- Closes the top of one arm of a welded rocking beam that carries a caster at each end of a 10 t cart.
- Datum: beam pivot x = 0, beam's middle y = 0, top edges of the side plates z = 0.
- Side plates: inner faces at y = ±105, level tops out to x = 715. Their lower edge has its knee at x = 420.
- A cross rib ends the bay, with its outer face at x = 345.
- A pad, 20 thick, joins the side plates below from x = 345 to 755, with its upper face at z = -75.
- The caster's bearing housing, 175 across, stands at x = 620 and rises to z = 3.
- Four housing screws with 30 mm heads at x = 620 ± 99.6, y = ±57.5 are put in from above.
- Load: 54 kN upward, 160 off the housing's axis in any direction as the caster swings.
- The frame's stop plate is 25 above and reaches out to x = 472, where its edge meets the beam's top once the beam has rocked 3 degrees. 120 a year.

A caster standing fore or aft twists the arm with 54 x 0.16 = 8.6 kN m, and open side plates resist twist poorly. With the pad below, this plate closes them to a box from the rib to x = 490, so the knee at 420 lies inside it.

Further out the housing is in the way. Instead of stopping, the plate forks into two strips, 15 wide, that run along the side plates to x = 715 and stiffen their upper edges. The gap between them is 180, which clears the housing by 2.5 a side. Radii of 50 at the root avoid a sharp notch and still pass the screw heads by more than 8.

It is laser-cut from 12 mm S355. The arm's peak stress is estimated at 270 MPa, above what S235 would bear, and is to be tested.

The model, in build123d:

```python
"""Beam top.

x = 0 lies on the rib's outer face, 345 from the beam's pivot, and z = 0 on the plate's underside, 12 below the side plates' top edges.
"""

from build123d import *

SNIPE = 20
BEAM_T = 20
BEAM_W = 250
BEAM_LID = 12
BEAM_INSIDE = BEAM_W - 2 * BEAM_T
PAD_FROM = 345
BOX_TO = 490
BEAM_END = 755
TOP_ARM, TOP_ARM_R = 15, 50  # the top forks, and runs out along the sides past the swivel housing

with BuildPart() as top:
    with BuildSketch():
        Rectangle(BEAM_END - 2 * SNIPE - PAD_FROM, BEAM_INSIDE, align=(Align.MIN, Align.CENTER))
        with Locations((BOX_TO - PAD_FROM, 0)):
            RectangleRounded(BEAM_END - PAD_FROM, BEAM_INSIDE - 2 * TOP_ARM, TOP_ARM_R, align=(Align.MIN, Align.CENTER), mode=Mode.SUBTRACT)
    extrude(amount=BEAM_LID)

result = top.part
```
